Insulating body for one terminal pole of a transformer; 140,000 a year. y runs outward from the core's face, z up from its top.
- Pole pitch 13.2 mm.
- Plugs from above into a pocket 11.6 wide, y 2.85 to 8.55, z 1.5 to −16, slightly tapered and open below. The pocket's front wall ends at y 10.
- A contact set enters from the front: bar 10.4 wide on z = 2, back at y 20.65, solder lug hanging at y 33.25 to 35.25; cage 10.4 wide, rising to z 22.4; screw on y 29.5, its 8 mm head at z 24 to 26.1; push-on blade at y 12.2, tip at z 16, whose base has a catch window 4.2 wide, y 15 to 17.6.
- Loads: 60 N screwdriver push, 80 N wire pull, about 900 N between head and floor if the screw is forced open.
- No live metal within reach of a 12 mm finger from above.
- A cover closes the front. From y 23 on it also walls in the solder lug under the floor, at the flanks and in front, and is open below for the lead. Its two barbed arms, 9 mm across, snap in behind ribs at y 21.
- The winding's lead comes up from below to the solder lug, at y 13 on the primary's poles and y 25.5 on the secondary's.

The forced screw pushes its head up and the cage down. Floor, flanks and the shoulder over the head are therefore one closed ring, and the cover stays unloaded. The driver hole is 6.5 mm, so the 8 mm head cannot leave.

Flame-retardant PA6, injection moulded, suits the quantity and the snaps. At 13.1 mm wide with a 10.8 mm chamber, the flanks are 1.0 to 1.15 mm thick. The floor is 2 mm.

A lance in the floor rises 0.9 mm into the blade's base. The wire's pull bears on 3.4 × 0.75 mm, or 31 MPa.

A rigid foot fills the pocket. In its middle a free leg, 1.8 mm thick, snaps under the pocket's front wall. Its 0.7 mm barb bends it over about 17 mm, a strain of 0.7%.

The blade stands in a well 8.4 mm wide, 12 mm below the rim. Slides from the front, above and below form the hollows, with 0.5° of draft.

The part in build123d (millimetres):

```python
"""Terminal housing. Floor, flanks and the shoulder over the screw's head are one ring, which takes the screwdriver's push and ends the opening."""

from math import radians, tan
from build123d import *

DRAFT = 0.5
SLOPE = tan(radians(DRAFT))
STACK = 75
LIMB = 25
WINDOW_H = 75
FACE = STACK / 2
E_H = LIMB + WINDOW_H
POCKET_WALL = 1.6
RACK_Y = 47.5
RACK_BOTTOM = 84
PITCH, POLE_W = 13.2, 13.1
BACK_Y, SEAT_Y, SEAT_Z, SEAM_Y, NOSE_Y = 2.85, 10.1, 1.5, 23, 44.3
POLE_TOP, POLE_BOTTOM, SHOULDER_Z = 28, -18, 26.5
BOSS_W, BOSS_Y, BOSS_TOP, DRIVER_D, WELL_W = 10, 35, 31, 6.5, 8.4
MARKER_ANGLE = 40
SNAP_PLAY = 0.2
LEG_W, LEG_T, LANCE_W, LANCE_Y, LANCE_H, SLIT = 4.4, 1.8, 3.6, 15.2, 0.9, 1
SCREW_Y = 29.5
SCREW_L = 11
HEAD_H = 2.1
HEAD_RIM = 0.3
CAGE_L = 10
CAGE_T = 2
CAGE_R = 1
WIRE_ROOM = 5
CAGE_PLAY = 0.25
CEILING_Z = 23
FLOOR_Z, CHAMBER_W, BAY_W, BAY_Y0, RIB_GAP, RIB_Y, HEAD_BORE = 2, 10.8, 10.6, 11.7, 9.2, 21, 8.4
BAR_W = 10.4
BAR_T = 2
BAR_R = 1.6
TAB_ROOT = 8
TAB_BASE_W = 9.6
CATCH_L = 2.6
PIN_LOW, PIN_HIGH, PIN_FRONT = -32, 36, 53  # roots of the core pins
TAB_W = 6.3
TAB_T = 0.8
TAB_L = 8


def span(x0, x1, y0, y1):
    """A rectangle between two x and two y."""
    with BuildSketch() as area:
        with Locations(((x0 + x1) / 2, (y0 + y1) / 2)):
            Rectangle(abs(x1 - x0), abs(y1 - y0))
    return area.sketch


def band(width, y0, y1):
    return span(-width / 2, width / 2, y0, y1)


def outline(*points):
    with BuildSketch() as area:
        with BuildLine():
            Polyline(*points, close=True)
        make_face()
    return area.sketch


def symmetric(*half):
    """An outline from its right half."""
    return outline(*half, *[(-x, y) for x, y in reversed(half)])


def across(width, *points):
    """A side profile, drafted both ways from the pole's middle."""
    with BuildPart() as body:
        with BuildSketch(Plane.YZ):
            add(outline(*points))
        extrude(amount=width / 2, both=True, taper=DRAFT)
    return body.part


def core_pin(area, tip, root, plane=Plane.XY):
    """A cored hollow that widens from its tip toward its mouth."""
    with BuildPart() as pin:
        with BuildSketch(plane.offset(tip)):
            add(area)
        extrude(amount=abs(root - tip), dir=plane.z_dir * (root - tip), taper=-DRAFT)
    return pin.part


def front_pin(area, tip):
    return core_pin(area, -tip, -PIN_FRONT, Plane.XZ)


def on_slope(y):
    return SHOULDER_Z - (y - BOSS_Y) * tan(radians(MARKER_ANGLE))


CAGE_Z = FLOOR_Z + BAR_T
CAGE_BACK = SCREW_Y - CAGE_L / 2 - CAGE_PLAY
APRON_Y = SCREW_Y + CAGE_L / 2 + CAGE_R + CAGE_T / 2
LUG_Y = APRON_Y - (CAGE_T + BAR_T) / 2 - CAGE_PLAY
BAR_TOP, BAR_BACK, FLOOR_END = CAGE_Z + CAGE_T + WIRE_ROOM + BAR_T, CAGE_BACK - BAR_R - BAR_T, LUG_Y - BAR_T / 2 - BAR_R
HEAD_Z, TAB_TOP = BAR_TOP + SCREW_L, TAB_ROOT + TAB_L
FOOT_FRONT, FOOT_CATCH = RACK_Y - POCKET_WALL - FACE - 0.05, RACK_BOTTOM - E_H - SNAP_PLAY


def housing_front_cores():
    """Rooms for the flat tab's base, the bar, the tab's blade, the cage and the screw's head, which go in as one."""
    head = [(HEAD_BORE / 2, CEILING_Z - 1), (HEAD_BORE / 2, HEAD_Z + HEAD_RIM + 0.1), (2.6, HEAD_Z + HEAD_H + 0.2)]
    with BuildPart() as cores:
        for width, top, tip in ((TAB_BASE_W + 0.3, TAB_ROOT + 0.15, BAY_Y0), (BAR_W + 0.2, BAR_TOP + 0.1, BAR_BACK - TAB_T - 0.1),
                                (TAB_W + 0.5, TAB_TOP + 0.3, RIB_Y), (CHAMBER_W, CEILING_Z, CAGE_BACK)):
            add(front_pin(band(width, FLOOR_Z + (CAGE_BACK - tip) * SLOPE, top), tip))
        add(front_pin(symmetric(*head), SCREW_Y))
        with BuildSketch(Plane.XZ.offset(-SCREW_Y)):
            add(outline((0, head[0][1]), *head, (0, head[-1][1])))
        revolve(axis=Axis((0, SCREW_Y, 0), (0, 0, -1)), revolution_arc=180)
    return cores.part


def housing_lower_cores():
    """The lead's bay, the ribs that hold the cover, and the slits round the floor's lance and the foot's leg."""
    lance = band(LANCE_W + 2 * SLIT, BAY_Y0, CAGE_BACK) - band(LANCE_W, LANCE_Y, SCREW_Y)
    leg = band(LEG_W + 2 * SLIT, BACK_Y + 1.7, FOOT_FRONT + 0.1) - band(LEG_W, FOOT_FRONT - LEG_T, SEAT_Y)
    with BuildPart() as cores:
        add(core_pin(band(BAY_W, BAY_Y0, RIB_Y), 0, PIN_LOW))
        add(core_pin(band(RIB_GAP, RIB_Y - 1, SCREW_Y), 0, PIN_LOW))
        add(core_pin(band(RIB_GAP, FLOOR_END, NOSE_Y + 1), FLOOR_Z, PIN_LOW))
        add(core_pin(lance, FLOOR_Z + LANCE_H + 0.1, -1))
        add(core_pin(leg, 0, PIN_LOW))
    return cores.part


def housing_upper_cores():
    """The flat tab's well, in which its tip lies out of a finger's reach, and the screwdriver's hole."""
    with BuildPart() as cores:
        add(core_pin(band(WELL_W, BACK_Y + 2.4, SEAM_Y - 0.8), TAB_ROOT, PIN_HIGH))
        add(core_pin(band(WELL_W - 0.4, BACK_Y + 2.6, SEAT_Y), SEAT_Z + 2, PIN_HIGH))
        with BuildSketch(Plane.XY.offset(CEILING_Z + 2)):
            with Locations((0, SCREW_Y)):
                Circle(DRIVER_D / 2)
        extrude(amount=PIN_HIGH - CEILING_Z - 2, taper=-DRAFT)
    return cores.part


def lance_barb():
    """It rises into the flat tab's base, and takes the pull on the wire."""
    top = FLOOR_Z + LANCE_H
    return across(LANCE_W - 0.2, (LANCE_Y, FLOOR_Z - 0.5), (LANCE_Y + CATCH_L, FLOOR_Z - 0.5), (LANCE_Y + CATCH_L - 0.4, FLOOR_Z + 0.1), (LANCE_Y + 0.6, top), (LANCE_Y, top))


leg, catch = FOOT_FRONT, FOOT_CATCH
with BuildPart() as housing:
    add(across(POLE_W, (BACK_Y, SEAT_Z), (SEAT_Y, SEAT_Z), (SEAT_Y, POLE_BOTTOM), (SEAM_Y, POLE_BOTTOM), (SEAM_Y, 0), (NOSE_Y, 0),
               (NOSE_Y, on_slope(NOSE_Y)), (BOSS_Y, SHOULDER_Z), (SEAM_Y + 1, SHOULDER_Z), (SEAM_Y + 1, POLE_TOP), (BACK_Y, POLE_TOP)))
    add(across(BOSS_W, (SEAM_Y, SHOULDER_Z - 1), (BOSS_Y, SHOULDER_Z - 1), (BOSS_Y, BOSS_TOP - 0.6), (BOSS_Y - 0.6, BOSS_TOP), (SEAM_Y, BOSS_TOP)))
    # A rigid foot fills the rack's pocket, and the barbed leg in its middle snaps in under the front wall
    add(across(PITCH - POCKET_WALL - 0.5, (BACK_Y + 0.05, SEAT_Z + 1), (BACK_Y + 0.2, catch), (BACK_Y + 0.8, catch - 1.5),
               (leg - 0.6, catch - 1.5), (leg, catch), (leg, SEAT_Z + 1)))
    add(across(LEG_W - 0.6, (leg - LEG_T + 0.3, catch), (leg - LEG_T + 0.3, catch - 3.5), (leg - 0.6, catch - 3.5), (leg + 0.7, catch - 0.6), (leg + 0.7, catch)))
    add(housing_front_cores(), mode=Mode.SUBTRACT)
    add(lance_barb())
    add(housing_lower_cores(), mode=Mode.SUBTRACT)
    add(housing_upper_cores(), mode=Mode.SUBTRACT)

result = housing.part
```
